The lowest pitch joint of a home robot's torso has an open side, through which its drive board is serviced. Design the lid; five are needed a year.

Datum: z is the joint's axis, z = 0 its middle plane, and x runs along the link.
- The joint's drum is 120 mm across. The link's tube, also 120 mm, has its axis at z = 63.
- The rim to close is flat at z = 80 from the drum's back to x = 83. It then climbs at 23° to the tube's crown at x = 184, z = 123.
- Three M3 threads, 9 mm deep, stand square to the rim: at x = -51, y = 0 on the flat, and at x = 128, y = ±40.5 on the slope.
- Board and wiring rise to z = 130.
- It takes knocks and wiping, but no joint load.
- It is in full view, so it should run smoothly into the tube.

Five a year won't carry a mould, and the shape is a hollow with screw wells in two directions. I sinter it in PA12, then fill and paint it.

The wall is 2.5 mm. A flat top at z = 134 leaves its inside at 131.5, just over the wiring. From there the skin flows down to the tube in a teardrop. The flat carries a shallow round panel, 88 mm across and 0.6 mm deep.

On the 23° slope the skin would run out to a feather edge, which breaks in printing and sanding. I cut the tip back so that it ends in a land of about 1 mm.

Each screw sits in a 6 mm well with 3 mm of nylon under its head, so an M3x10 reaches 7 mm into the thread. The wells break out through the sloping skin. I open each on its downhill side above a blunt sill, which again avoids thin slivers.

CAD program (CadQuery, mm):

```python
"""Long cover."""

import math
import cadquery as cq

CLEAR = {2.5: 2.9, 3: 3.4, 4: 4.5, 5: 5.5, 6: 6.6, 8: 9.0}
LINK_OFFSET = 63  # from a pitch joint's middle plane to the axis of each of its links
TUBE_D = 120
LONG, MIDDLE, SHORT = 232, 187, 157  # elbows, from the joint's axis to the tube's end
COVER_TIP = {LONG: 184, MIDDLE: 146, SHORT: 122}
SEAM_Z = 80
SEAM_SLOPE = 23
COVER_TOP = 134
COVER_WALL = 2.5
COVER_SCREW_Y = 40.5
COVER_SCREW_BACK = 61
COVER_SCREW_R = 51
WELL_D, WELL_SILLS = 6, ((72, 7.5), (-72, 7.5), (180, 42))  # each screw's well opens on its downhill side: angle, and height of its blunt sill over the seam
LAND_BACK, LAND_HALF, LAND_RUN = 1.5, 61, 68  # a cover's tip ends in a land of about 1, on an ellipse: its set-back and half width, and the land's length
ON_BASE = (True, True, False)


def sin(a):
    return math.sin(math.radians(a))


def cos(a):
    return math.cos(math.radians(a))


def eased(rows, count):
    """Rows at even steps, on curves that pass through the given rows and never overshoot them."""
    steps = [math.hypot(b[0] - a[0], 0.5 * (b[2] - a[2])) for a, b in zip(rows, rows[1:])]
    rates = [[(v - u) / h for u, v in zip(a, b)] for a, b, h in zip(rows, rows[1:], steps)]
    slopes = [[1] + [0] * 6, *([2 * p * q / (p + q) if p * q > 0 else 0 for p, q in zip(a, b)] for a, b in zip(rates, rates[1:])), rates[-1]]
    out = []
    for i in range(count):
        s, k = i * sum(steps) / (count - 1), 0
        while k < len(steps) - 1 and s > steps[k]:
            s, k = s - steps[k], k + 1
        t, h = s / steps[k], steps[k]
        out.append([(1 + 2 * t) * (1 - t) ** 2 * a + t * (1 - t) ** 2 * h * p + t * t * (3 - 2 * t) * b + t * t * (t - 1) * h * q
                    for a, b, p, q in zip(rows[k], rows[k + 1], slopes[k], slopes[k + 1])])
    return out


def quadrants(row, side):
    """The lower and the upper curve of one side of a section. A fullness of 0.55 gives an ellipse, 1 nearly a corner."""
    x, half, z0, mid, z1, under, over = row
    y = side * half
    return [
        cq.Edge.makeBezier([cq.Vector(x, 0, z), cq.Vector(x, y * full, z), cq.Vector(x, y, mid + (z - mid) * full), cq.Vector(x, y, mid)])
        for z, full in ((z0, under), (z1, over))
    ]


def spoon(rows, wall=0, short=0, count=10):
    """A smooth body along X through rows (x, half width, bottom, widest line, top, fullness below, fullness above).
    Its first section is swung round Z into a dome. With a wall: the room inside, which ends short of the far end."""
    rows = eased([*rows[:-1], (rows[-1][0] - short, *rows[-1][1:])], count)
    if wall:
        near = [(rows[k - 1], rows[min(k + 1, count - 1)]) if k else None for k in range(count)]
        thick = [[wall * (math.hypot(1, (n[1][i] - n[0][i]) / (n[1][0] - n[0][0])) if n else 1) for i in range(5)] for n in near]
        rows = [(r[0], r[1] - t[1], r[2] + t[2], r[3], r[4] - t[4], *r[5:]) for r, t in zip(rows, thick)]
    shank = cq.Solid.makeLoft([cq.Wire.assembleEdges(quadrants(r, 1) + quadrants(r, -1)) for r in rows])
    axis = cq.Edge.makeLine(cq.Vector(0, 0, rows[0][2]), cq.Vector(0, 0, rows[0][4]))
    half = cq.Wire.assembleEdges(quadrants(rows[0], 1) + [axis])
    dome = cq.Solid.revolve(half, [], 180, cq.Vector(0, 0, 0), cq.Vector(0, 0, 1))
    skin = [f for f in shank.Faces() if f.Center().x > 0.5] + [f for f in dome.Faces() if f.geomType() != "PLANE"]
    return cq.Workplane(obj=cq.Solid.makeSolid(cq.Shell.makeShell(skin)).fix())


def above(z):
    """All that lies over a height."""
    return cq.Workplane(origin=(0, 0, z)).box(2 * LONG, 2 * TUBE_D, TUBE_D, centered=ON_BASE)


def seam_slope(length):
    """The sloping part of a cover's seat, from the cover's tip."""
    return cq.Location((COVER_TIP[length], 0, LINK_OFFSET + TUBE_D / 2), (0, 1, 0), -SEAM_SLOPE)


def over_seam(length):
    """All that lies on the cover's side of the seam."""
    tip, top = COVER_TIP[length], LINK_OFFSET + TUBE_D / 2
    foot = tip - (top - SEAM_Z) * cos(SEAM_SLOPE) / sin(SEAM_SLOPE)
    return (
        cq.Workplane("XZ")
        .polyline([(-TUBE_D, SEAM_Z), (foot, SEAM_Z), (tip + 30 * cos(SEAM_SLOPE), top + 30 * sin(SEAM_SLOPE)), (tip + 30, 200), (-TUBE_D, 200)])
        .close()
        .extrude(TUBE_D, both=True)
    )


def cover_screws(length):
    slope = [seam_slope(length) * cq.Location((-COVER_SCREW_BACK, side * COVER_SCREW_Y, 0)) for side in (1, -1)]
    return [cq.Workplane(cq.Plane(place)) for place in (*slope, cq.Location((-COVER_SCREW_R, 0, SEAM_Z)))]


def cover_rows(length):
    tip, mid = COVER_TIP[length], LINK_OFFSET
    return [(0, 60, 40, mid, 139, 0.55, 0.98), (0.55 * (tip - 68), 58.5, 40, mid, 138, 0.55, 0.83), (tip - 68, 55.5, 40, mid, 134.5, 0.55, 0.64),
            (tip - 34, 54, 40, mid, 129, 0.55, 0.56), (tip + 8, 56, 40, mid, 122, 0.55, 0.55)]


length = LONG

rows, seats = cover_rows(length), cover_screws(length)
room = spoon(rows, COVER_WALL, 1).cut(above(COVER_TOP - COVER_WALL))
for seat in seats:
    room = room.cut(seat.workplane(offset=-1).circle(4.5).extrude(70))

cover = spoon(rows).cut(above(COVER_TOP)).cut(room).intersect(over_seam(length))

land = cq.Workplane(cq.Plane(seam_slope(length) * cq.Location((-LAND_BACK, 0, 0))))
reach = TUBE_D / 2 / sin(SEAM_SLOPE)
cover = cover.cut(
    land.rect(2 * LAND_RUN, TUBE_D)
    .extrude(2 * COVER_WALL, both=True)
    .cut(land.center(-reach, 0).ellipse(reach, LAND_HALF).extrude(4 * COVER_WALL, both=True))
)

for seat, (downhill, sill) in zip(seats, WELL_SILLS):
    cover = (
        cover.cut(seat.workplane(offset=3).circle(WELL_D / 2).extrude(70))
        .cut(
            seat.transformed(rotate=(0, 0, downhill), offset=(0, 0, sill))
            .box(WELL_D, WELL_D, 30, centered=(False, True, False))
        )
        .cut(seat.circle(CLEAR[3] / 2).extrude(4, both=True))
    )

if length == LONG:  # the ankle's cover has a round panel
    cover = cover.cut(cq.Workplane(origin=(0, 0, COVER_TOP - 0.6)).circle(44).extrude(1))

result = cover
```
